Background: a single screw in the end of a belt axis's drive shaft keeps the bearings, spacers and pulley pushed together. This part passes the screw's force to the last bearing.

Requirements:
- Press on the inner ring of a 6004 bearing: 20 mm bore, about 27 mm outside. Never touch its outer ring.
- The shaft, 20 mm in diameter, ends 0.5 mm short of the ring's face.
- Screw: M6 button head, 3.3 mm high, tightened to about 3 kN.
- It turns at up to 600 rpm under a fixed cover with a room 36 mm in diameter and 9.3 deep from the ring's face.
- 200 pieces a year.

The force enters near the hole and leaves at the bearing ring, so the washer works as a small plate in bending. A standard M6 washer is too small to reach past the 20 mm shaft.

I make it 25 mm across. That covers the ring from its bore out to 12.5 mm radius and stays 1 mm inside its edge. With 3 kN and a lever of 6.6 mm from head to ring, the moment is 3,000 × 6.6 / 2π = 3.2 N·m on a section 9.2 wide. At 3 mm thick that gives about 230 MPa, which drawn 11SMnPb30 carries; at 2 mm it would be over 500.

Washer and head together stand 6.3 mm high and leave 3 mm under the cover. It is turned from bar with a 6.6 mm hole and chamfered edges.

The model, in build123d:

```python
"""End washer."""

from build123d import *

EDGE = 0.3
SLIP = 0.04  # play of rings that slide onto a shaft
HUB_Y = 19
DRIVE_BEARING = SHAFT_D, BORE_D, BEARING_W = 20, 42, 12  # 6004, whose inner ring this washer presses on: bore, outside, width
FIXED_BEARING = FIXED_D, FIXED_BORE, _ = 25, 47, BEARING_W  # 6005, the shaft's other bearing
SEAT_D, FIXED_SEAT_D = SHAFT_D + 0.01, FIXED_D + 0.01  # m5, tight in the inner rings
BEARING_Y = 30
SPACER_L, SPACER_D, PULLEY_SPACER_D = BEARING_Y - HUB_Y, 27, 29
WASHER_D, WASHER_T = 25, 3
IDLER_BEARING = AXLE_D, IDLER_BORE, IDLER_BEARING_W = 17, 35, 10  # 6003
IDLER_RIB_L = 12
IDLER_SLEEVE_D = 22
ROLLER_D = 12
ROLLER_L = 58
PIN_D = 4
CLEAR = {3: 3.4, 4: 4.5, 5: 5.5, 6: 6.6}


def outline(points):
    """A face inside the corners (x, y) or (x, y, radius)."""
    with BuildSketch() as sketch:
        with BuildLine():
            FilletPolyline(*[p[:2] for p in points], radius=[p[2] if len(p) > 2 else 0 for p in points], close=True)
        make_face()
    face = sketch.face()
    return face if face.normal_at().Z > 0 else -face


def turned(profile):
    """Revolves (radius, z) corners about Z."""
    revolve(Plane.XZ * outline(profile), Axis.Z)


def sleeve(bore, d, length, edge=EDGE):
    a, b = bore / 2, d / 2
    return [(a + edge, 0), (b - edge, 0), (b, edge), (b, length - edge), (b - edge, length), (a + edge, length), (a, length - edge), (a, edge)]


RINGS = {"drive spacer": (SEAT_D + SLIP, SPACER_D, SPACER_L), "pulley spacer": (FIXED_SEAT_D + SLIP, PULLEY_SPACER_D, SPACER_L),
         "end washer": (CLEAR[6], WASHER_D, WASHER_T), "strip roller": (PIN_D + 0.2, ROLLER_D, ROLLER_L),
         "idler sleeve": (AXLE_D + 0.2, IDLER_SLEEVE_D, IDLER_RIB_L)}  # bore, outside, length
name = "end washer"

with BuildPart() as ring:
    turned(sleeve(*RINGS[name]))

result = ring.part
```
